Between the gearbox and motor of a slim spindle sits one part that centres both and carries the rotor's front bearing. Datum: the gear housing's rear face, z = 0, motor side positive.

- Gear housing: 31 mm outside, 21 mm bore, free for 2 mm below z = 0. Four M2.5 screws come through at radius 13.5 mm, every 90°, and reach z = 5. A 2.1 mm clocking hole lies at 45° on the same circle.
- A loose 20.6 mm washer, 8.5 mm inside, needs a flat face at z = -2.
- Bearing: 4 x 9 x 4 mm, from z = 2 to 6. It fixes the rotor lengthwise against 11 N.
- The rotor arrives with its bearing and a pinion of 7.36 mm tip diameter already on, pinion first.
- Motor case: 28 mm outside, 23 mm bore, from z = 6; countersunk M2 screws at z = 9, at 120°, 210° and 330°.
- Windings begin at z = 13.5.
- Motor torque 0.10 N m, heat to be led away; 1,500 a year.

Three diameters must agree: the gear pilot, the bearing seat and the motor pilot. That makes it a turning job. I choose 6061 because it machines well and leads the motor's heat toward the gearbox.

The front spigot is 20.97 mm and 2 mm long, and its end is the washer's running face. The plate is 31 mm across and 6 mm thick, which gives the M2.5 screws 5 mm of thread, two diameters. A 22.97 mm spigot, 6 mm long, enters the motor case and stops 1.5 mm short of the windings.

The pinion has to pass before the bearing seats, so the lip under the bearing is bored to 7.6 mm, just over the 7.36 mm tips. The lip still catches the 9 mm outer ring. The seat is 9.02 mm: the small gap takes retaining compound, which holds the rotor lengthwise without squeezing so thin a ring.

Three tapped holes in the rear spigot meet the case's screws, and a 2 mm hole takes the clocking pin.

CAD program (CadQuery, mm):

```python
"""Motor adapter. Its z = 0 is the front spigot's end, 2 mm below the gear housing's rear face; the motor side is positive."""

import math
import cadquery as cq

PLAY = 0.03  # off the shaft, in pilots and running fits
BOND = 0.02  # the gap that retaining compound fills
LEAD = 0.3  # lead-in chamfer
PITCH = {2: 0.4, 2.5: 0.45, 3: 0.5}
DOWEL = 2
SPIGOT_L = 2
RING_OD = 31
RING_BORE = 21
GEAR_SCREW_R, GEAR_SCREW_ANGLES, GEAR_KEY_ANGLE = 13.5, (0, 90, 180, 270), 45
ROTOR_SEAT = 9
ROTOR_BEARING_W = 4
FRONT_SEAT = ROTOR_SEAT + BOND
BEARING_LIP = 7.6
ADAPTER_T, ADAPTER_SEAT, ADAPTER_THROAT = 6, 4, 11
CASE_FRONT = 23
CASE_SPIGOT_L = 6
CASE_SCREW_ANGLES = (120, 210, 330)
CASE_THREAD = 4
CASE_DRILLED = 5


def polar(r, angle):
    return r * math.cos(math.radians(angle)), r * math.sin(math.radians(angle))


GEAR_SCREWS = [polar(GEAR_SCREW_R, a) for a in GEAR_SCREW_ANGLES]
GEAR_KEY = polar(GEAR_SCREW_R, GEAR_KEY_ANGLE)


def step(d, low, high):
    """Round step about z: its diameter, from, to."""
    return cq.Workplane("XY", origin=(0, 0, low)).circle(d / 2).extrude(high - low)


def tapped_hole(d, thread, drilled):
    """Solid of a tapped hole that goes down from z = 0 and ends in the drill's point."""
    core = d - PITCH[d]
    return (
        cq.Workplane("XZ")
        .polyline([
            (0, 0),
            (d / 2, 0),
            (d / 2, -thread),
            (core / 2, -thread),
            (core / 2, -drilled),
            (0, -drilled - 0.3 * core),
        ])
        .close()
        .revolve(360, (0, 0), (0, 1))
    )


def radial(angle, r, z):
    """A place on a round face, with its z pointing outward."""
    return cq.Location(cq.Plane(origin=(*polar(r, angle), z), xDir=(0, 0, 1), normal=(*polar(1, angle), 0)))


plate = SPIGOT_L + ADAPTER_T
top, seat_top = plate + CASE_SPIGOT_L, ADAPTER_SEAT + ROTOR_BEARING_W

adapter = (
    step(RING_BORE - PLAY, 0, SPIGOT_L).faces("<Z").edges().chamfer(LEAD)
    .union(step(RING_OD, SPIGOT_L, plate).edges("%CIRCLE").chamfer(LEAD))
    .union(step(CASE_FRONT - PLAY, plate, top).faces(">Z").edges().chamfer(LEAD))
    .cut(step(BEARING_LIP, 0, top))
    .cut(step(FRONT_SEAT, ADAPTER_SEAT, top))
    .cut(step(ADAPTER_THROAT, seat_top, top))
)
adapter = (
    adapter.edges("%CIRCLE")
    .filter(lambda e: abs(2 * e.radius() - FRONT_SEAT) < 1e-4 and abs(e.Center().z - seat_top) < 1e-4)
    .chamfer(LEAD)
)
adapter = (
    adapter.copyWorkplane(cq.Workplane("XY", origin=(0, 0, plate)))
    .pushPoints(GEAR_SCREWS)
    .hole(2.5)
    .pushPoints([GEAR_KEY])
    .hole(DOWEL)
)
case_screw = tapped_hole(2, CASE_THREAD, CASE_DRILLED).val()
for a in CASE_SCREW_ANGLES:
    adapter = adapter.cut(cq.Workplane(obj=case_screw.moved(radial(a, CASE_FRONT / 2, plate + CASE_SPIGOT_L / 2))))

result = adapter
```
